A 40 kHz power transformer must be held down on the flat floor of its metal case. Measure from the middle of the core's underside.

- The ferrite core is 65 mm wide, 65 mm high and 27 mm thick, in two halves, one on top of the other. With its windings it weighs about 0.6 kg.
- The windings bulge out in front and behind, so only the top and the two 27 mm wide sides are free.
- The flux circulates in the upright plane of the core's width and height. The fixing must not form a turn around it.
- M4 studs stand 8.5 mm out of the floor, 44 mm to the left and right.
- Ferrite is brittle: no hard edge may press on a corner. A bead of silicone may be used as bedding.
- It must stay put when the machine is shipped.
- 200 a year.

Only the top and sides are free, which suggests a strap over the core with an ear on each stud: a hat shape, cut by laser and folded from 1.5 mm sheet. 5052 takes the four bends and is not magnetic.

The strap lies in the same plane as the flux, so no flux passes through the loop it makes with the case floor. It is 25 mm wide, within the core's 27 mm.

Its underside is 67.5 mm above the floor, 2.5 mm over the core's top, and holds both halves together through a bed of silicone. The legs stand 68 mm apart inside, 1.5 mm clear of the core on each side. That gap equals the inside bend radius, so the bends start straight above the edges of a core of nominal size. But sintered cores of this size run up to about 65.6 mm high and 66.5 mm wide: a strap level with the nominal top would leave no room for silicone over them, and its bends would press on their corners. With 1 mm of room, the largest core would still touch a bend if it stood 0.3 mm off the middle. With 2.5 mm, the bends start 66 mm above the floor, higher than the tallest core, and only the flat legs can meet its sides.

Silicone, spread over the whole top under the strap, fills this room and takes up the core's height tolerance: it is 2.5 mm thick on a nominal core, and 1.9 mm on the tallest. It is not optional: the strap has no stop in front or behind, and only the cured silicone keeps the core from sliding out there. A shock of 50 g on 0.6 kg is 300 N, or 0.2 MPa on 65 x 25 mm; silicone bonds with about 1 MPa.

The ears have 4.5 mm holes at 44 mm from the middle.

The model, in FreeCAD:

```python
"""Core strap."""

import math

import FreeCAD as App
import Part
from FreeCAD import Vector

CORE_W = 65
CORE_H = 65
BED_T = 2.5  # silicone over the core; it keeps the bends above the tallest one
STRAP_W, STRAP_T, STRAP_EAR, STRAP_STUD_U = 25, 1.5, 17, 44
CLEAR = {3: 3.4, 4: 4.5, 5: 5.5, 6: 6.6, 8: 9, 10: 10.5, 12: 12.5}


def rounded(corners):
    """Closed face through (point, radius) corners; corners with radius 0 are square."""
    edges = []
    last = corners[-1][0]
    for k, (p, r) in enumerate(corners):
        if r == 0:
            edges.append(Part.LineSegment(last, p).toShape())
            last = p
            continue
        a = (corners[k - 1][0] - p).normalize()
        b = (corners[(k + 1) % len(corners)][0] - p).normalize()
        first, middle, end = p + a * r, p + (a + b) * (r * (1 - math.sqrt(0.5))), p + b * r
        edges.append(Part.LineSegment(last, first).toShape())
        edges.append(Part.Arc(first, middle, end).toShape())
        last = end
    return Part.Face(Part.Wire(edges))


def folded(line, t, start, end):
    """Sheet of thickness t along a middle line with square turns, bent to an inside radius of t."""
    points = [Vector(x, end, z) for x, z in line]
    directions = [(b - a).normalize() for a, b in zip(points, points[1:])]
    normals = [Vector(-d.z, 0, d.x) for d in directions]
    shifts = [normals[0], *(a + b for a, b in zip(normals, normals[1:])), normals[-1]]
    left, right = [], []
    for k, (p, s) in enumerate(zip(points, shifts)):
        if k in (0, len(points) - 1):
            left_r = right_r = 0
        elif normals[k - 1].dot(directions[k]) > 0:
            left_r, right_r = t, 2 * t
        else:
            left_r, right_r = 2 * t, t
        left.append((p + s * (t / 2), left_r))
        right.append((p - s * (t / 2), right_r))
    return rounded(right + left[::-1]).extrude(Vector(0, start - end, 0))


def pair(u, v=0):
    return [(-u, v), (u, v)]


def hat(inside, height, ear, t):
    """The middle line of a hat section that stands on z = 0; height is to its top."""
    side, top = (inside + t) / 2, height - t / 2
    return [(-side - ear, t / 2), (-side, t / 2), (-side, top), (side, top), (side, t / 2), (side + ear, t / 2)]


strap = folded(hat(CORE_W + 2 * STRAP_T, CORE_H + BED_T + STRAP_T, STRAP_EAR, STRAP_T), STRAP_T, -STRAP_W / 2, STRAP_W / 2)
holes = [Part.makeCylinder(CLEAR[4] / 2, STRAP_T, Vector(u, v, 0)) for u, v in pair(STRAP_STUD_U)]

result = strap.cut(holes)
Part.show(result)
```
